The top deck of a small folding drone holds its electronics and closes the arm joints from above. We build 5,000 a year and want it cheap and light. From its centre, x right and y aft, it meets:

- four 4.8 mm arm trunnions, 1.3 mm high, at (±43.8, ±43.8);
- on each arm a 5.5 mm bolt head, 22 mm from the pivot, which swings 45° from pointing at the centre to pointing fore and aft toward y = 0, and must be stopped at both ends;
- M3 spacers below at (±60, 0) and (±26, ±56);
- a cover on M3 screws at (±66, 16) and (±66, -20), with 2.9 mm pegs at (±59, -20);
- M3 board screws at (±15.25, ±15.25), (±17, 61) and (±11, 28);
- cable grommets for 18 mm holes in 1.5 mm panel, at (±31, 0).

Screws in the deck below, at x ±34 and ±51, y ±56, must stay reachable from above. Full thrust brings 1.7 N m from each arm.

The grommets fit a 1.5 mm panel, and the trunnions, 1.3 mm high, stay within that thickness, so I use 1.5 mm phenolic laminate throughout. It is inexpensive, insulates under the boards, and is routed flat without a mould.

The bolt heads run in 5.7 mm slots on a 22 mm radius. The slots' round ends leave 0.1 mm round a head and act as the stops. Pivot holes are 5 mm, and all screw and peg holes are 3.2 mm.

The outline is 142 mm wide, because the cover's screws stand at x 66 and need material outside them: 3.4 mm remains from hole to edge. It is 136 mm long. At the four corners it is cut back to y 52, which leaves the lower deck's screws open to a key, while narrower tongues at each end still reach the spacers at y 56 and the board screws at y 61.

The model, in build123d:

```python
"""Upper plate. The ends of its slots meet the clamp bolts' heads and stop the arms."""

import math
from build123d import *

AZIMUTHS = (-45, 135, -135, 45)  # front right, rear left (clockwise); front left, rear right (anticlockwise)
FOLD_SENSE = (-1, -1, 1, 1)  # each arm folds toward the fore-and-aft line
ARM_FOLD = 45
PIVOT_R, LOCK_ARM = 62, 22  # the arm's pivot from the centre
PIVOT_XY = PIVOT_R / math.sqrt(2)
M3_CLEAR = 3.2
UPPER_T = 1.5
UPPER_CORNERS = [(65, 5), (71, 11), (71, 25), (57, 35), (52, 52), (32, 52), (29, 61), (17, 68)]  # leaves the screws in the deck below open
CORNER_R = 4
SPACER_SIDE_X, SPACER_END = 60, (26, 56)  # the end spacers stand by the landing gear's screws in the deck below, so that both decks take a landing
CENTRE_WINDOW_D = 22
LEAD_GROMMET, LEAD_GROMMET_X = (18, 14, UPPER_T, 23, 2), 31  # hole, bore, panel, flange, flange thickness; an arm's plug passes the bore
PIVOT_HOLE = 5
HEAD_SLOT = 5.7
DOME_SCREW_X = 66
DOME_SCREW_Y = (16, -20)
DOME_PEG_X = 59
BOARD_PITCH = 30.5
POWER_Y = 45
POWER_SCREWS = [(17, 16), (11, -17)]


def pairs(*places):
    """Each place and its mirror image on the left."""
    return [(side * x, y) for x, y in places for side in (1, -1)]


def quarters(x, y):
    return [(x, y), (-x, y), (-x, -y), (x, -y)]


def mirrored(quarter):
    """A whole outline from the corners of its first quarter."""
    half = quarter + [(-x, y) for x, y in reversed(quarter)]
    return half + [(-x, -y) for x, y in half]


def polar(r, angle):
    return r * math.cos(math.radians(angle)), r * math.sin(math.radians(angle))


SPACERS = [(SPACER_SIDE_X, 0), (-SPACER_SIDE_X, 0), *quarters(*SPACER_END)]
DOME_SCREWS, DOME_PEGS = pairs(*[(DOME_SCREW_X, y) for y in DOME_SCREW_Y]), pairs((DOME_PEG_X, DOME_SCREW_Y[1]))
POWER_HOLES = pairs(*POWER_SCREWS)
POWER_POSTS = [(x, POWER_Y + y) for x, y in POWER_HOLES]
FLIGHT_HOLES = quarters(BOARD_PITCH / 2, BOARD_PITCH / 2)


def rounded(corners, radius):
    with BuildSketch() as shape:
        Polygon(*corners, align=None)
        fillet(shape.vertices(), radius)
    return shape.sketch


def centre_plate_plan(quarter, holes, slot_w):
    """The plate's outline with its pivot, screw and peg holes, and the curved slots for the heads of the arms' clamp bolts."""
    outline = rounded(mirrored(quarter), CORNER_R)
    with BuildSketch() as plan:
        add(outline)
        for azimuth, sense in zip(AZIMUTHS, FOLD_SENSE):
            ends = sorted(azimuth + 180 + sense * angle for angle in (0, ARM_FOLD))
            SlotArc(Edge.make_circle(LOCK_ARM, Plane(origin=polar(PIVOT_R, azimuth)), *ends), slot_w, mode=Mode.SUBTRACT)
        with Locations(*quarters(PIVOT_XY, PIVOT_XY)):
            Circle(PIVOT_HOLE / 2, mode=Mode.SUBTRACT)
        with Locations(*SPACERS, *holes):
            Circle(M3_CLEAR / 2, mode=Mode.SUBTRACT)
    return plan.sketch


plan = centre_plate_plan(UPPER_CORNERS, DOME_SCREWS + DOME_PEGS + FLIGHT_HOLES + POWER_POSTS, HEAD_SLOT)
with BuildPart() as plate:
    with BuildSketch():
        add(plan)
        Circle(CENTRE_WINDOW_D / 2, mode=Mode.SUBTRACT)
        with GridLocations(2 * LEAD_GROMMET_X, 0, 2, 1):
            Circle(LEAD_GROMMET[0] / 2, mode=Mode.SUBTRACT)
    extrude(amount=UPPER_T)

result = plate.part
```
